- Job: an upright in the nose of a building-block toy car. It ties two stacked rails together and carries one side of the bonnet.
- Datum: the centre of the lowest joint, with heights measured upward.
- At 0 and 8 mm: friction pins from the rails, shank 4.7 mm, ribs 4.98 mm, end lip 5.5 mm. The pin at 8 mm goes right through into another beam.
- At 24 mm: a pin of the same size, on which the bonnet hangs at a set slope.
- Room between the rail and that other beam: 8.4 mm.
- The part belongs to a block system of 8 mm pitch; free positions should stay usable.
- Load: 25 N downward from the bonnet, 8 mm to one side of the part's mid-plane.
- Used indoors and on dry paving; taken apart and rebuilt often.
- 120,000 a year.

Three joints at 0, 8 and 24 mm on an 8 mm pitch lead to a straight beam of four holes; the one at 16 mm stays free for the builder. I make it 7.8 mm thick, which leaves 0.6 mm in the 8.4 mm gap, and 7.4 mm wide with round ends.

Each hole is 4.9 mm at its middle, where the pin's ribs grip by 0.08 mm; 3.1 mm to either side, draft leaves 0.015 mm of that. Counterbores of 6.2 mm leave a 6.2 mm land, behind which the pin's lip catches.

The offset load bends the beam by 25 × 8 = 200 N mm. At the free hole, 2.5 mm of width remains over the 6.2 mm land: 200 / 16 = 12.5 MPa, which ABS carries easily.

It is injection moulded and parted at mid-thickness, so outside and holes draft both ways from the middle. Small pockets between the holes, with a 1.4 mm web left between them, thin the thick spots that would otherwise sink.

The part in CadQuery (millimetres):

```python
"""Beam 4. The origin is the centre of the lowest joint, and x runs up the part."""

import math
import cadquery as cq

PITCH = 8.0
PLAY = 0.2  # between neighbouring blocks
DRAFT = 0.6
HOLE = 4.9
COUNTERBORE = 6.2
HOLE_LAND = 6.2  # length of a pin hole between its counterbores
BEAM_WIDTH = 7.4
BEAM_THICK = PITCH - PLAY
POCKET = ((0, 1.0), (1.2, 2.6), (-1.2, 2.6))  # coring between two holes
POCKET_WEB = 1.4


def flare(depth, angle=DRAFT):
    """How far a drafted wall moves over that depth."""
    return depth * math.tan(math.radians(angle))


def pin_hole(below=PITCH / 2, above=PITCH / 2):
    """A pin hole along z, counterbored at both ends and drafted from its middle."""
    land, bore, seat = HOLE_LAND / 2, HOLE / 2, COUNTERBORE / 2
    profile = [
        (0, -below),
        (seat + flare(below - land), -below),
        (seat, -land),
        (bore + flare(land), -land),
        (bore, 0),
        (bore + flare(land), land),
        (seat, land),
        (seat + flare(above - land), above),
        (0, above),
    ]
    return cq.Workplane("XZ").polyline(profile).close().revolve(360, (0, 0, 0), (0, 1, 0))


def beam_pockets():
    return (
        cq.Workplane("XY")
        .workplane(offset=-PITCH / 2)
        .polyline(POCKET)
        .close()
        .extrude((PITCH - POCKET_WEB) / 2, taper=2 * DRAFT)
        .mirror("XY", union=True)
        .mirror("XZ", union=True)
    )


holes = 4
length = (holes - 1) * PITCH

part = (
    cq.Workplane("XY")
    .center(length / 2, 0)
    .slot2D(length + BEAM_WIDTH, BEAM_WIDTH)
    .extrude(BEAM_THICK / 2, both=True, taper=DRAFT)
)

hole = pin_hole()
for k in range(holes):
    part = part.cut(hole.translate((k * PITCH, 0, 0)))

pockets = beam_pockets()
for k in range(holes - 1):
    part = part.cut(pockets.translate(((k + 0.5) * PITCH, 0, 0)))

result = part
```
